Two plastic lids on a waste bin turn on one long steel rod. Three brackets on the rear rim rail hold the rod, one at the middle and one near each end.

With the rod's axis as datum:

- The rod is 12.7 mm in diameter and is pushed in endways through all three brackets after they are welded and painted.
- The rail's top is 20 mm below the axis and its back face 23 mm in front. The corner between them has an outside radius of 6.9 mm.
- The rail is 76 mm high.
- Washers 27 mm across bear on the outer brackets; 19 mm spacers bear on both faces of the middle one.
- The lids swing through 270° beside the brackets, with 11 mm of room at the outer ones.
- A lid may be wrenched with 200 N in any direction.
- The yearly need is 3,000, and people reach past the brackets daily.

A flat plate notched over the rail's corner needs no bending and sets its own height and distance from the rail. It is laser-cut from 4.76 mm S355 and tumbled, which takes off the sharp edges. Being thin along the rod, it leaves room for the lids to swing past on either side.

The notch reaches 12 mm over the rail's top and 40 mm down its back. Welds on two faces at right angles resist a wrench in any direction.

The eye has a radius of 20 mm, so the 27 mm washer seats fully on it and about 13 mm of steel surrounds the hole. The hole is 13.5 mm, leaving 0.8 mm of play for the rod. Three brackets welded along a rail never line up exactly, and the rod still has to slide through them after painting.

CAD program (CadQuery, mm):

```python
"""Hinge ear. Notched over the rear rail's corner; the origin is on the rod."""

import math

import cadquery as cq

PLATE_T = 4.76
CORNER_R = 3
ROD_HOLE = 13.5
HINGE_BACK, HINGE_UP = 23, 20
EAR_R = 20
EAR_LEAN = 35
EAR_TOE = 12
EAR_DROP = 40  # down the back of the rail


def on_eye(angle):
    a = math.radians(angle)
    return EAR_R * math.cos(a), EAR_R * math.sin(a)


y, z = -HINGE_BACK, -HINGE_UP
ear = (
    cq.Workplane("YZ")
    .moveTo(*on_eye(-EAR_LEAN))
    .threePointArc(on_eye(90 - EAR_LEAN), on_eye(180 - EAR_LEAN))
    .lineTo(y - EAR_TOE, z + PLATE_T)
    .lineTo(y - EAR_TOE, z)
    .lineTo(y, z)
    .lineTo(y, z - EAR_DROP)
    .lineTo(y + PLATE_T, z - EAR_DROP)
    .close()
    .moveTo(0, 0)
    .circle(ROD_HOLE / 2)
    .extrude(PLATE_T / 2, both=True)
    .edges("|X")
    .edges(cq.selectors.NearestToPointSelector((0, y, z)))
    .fillet(CORNER_R)
)

result = ear
```
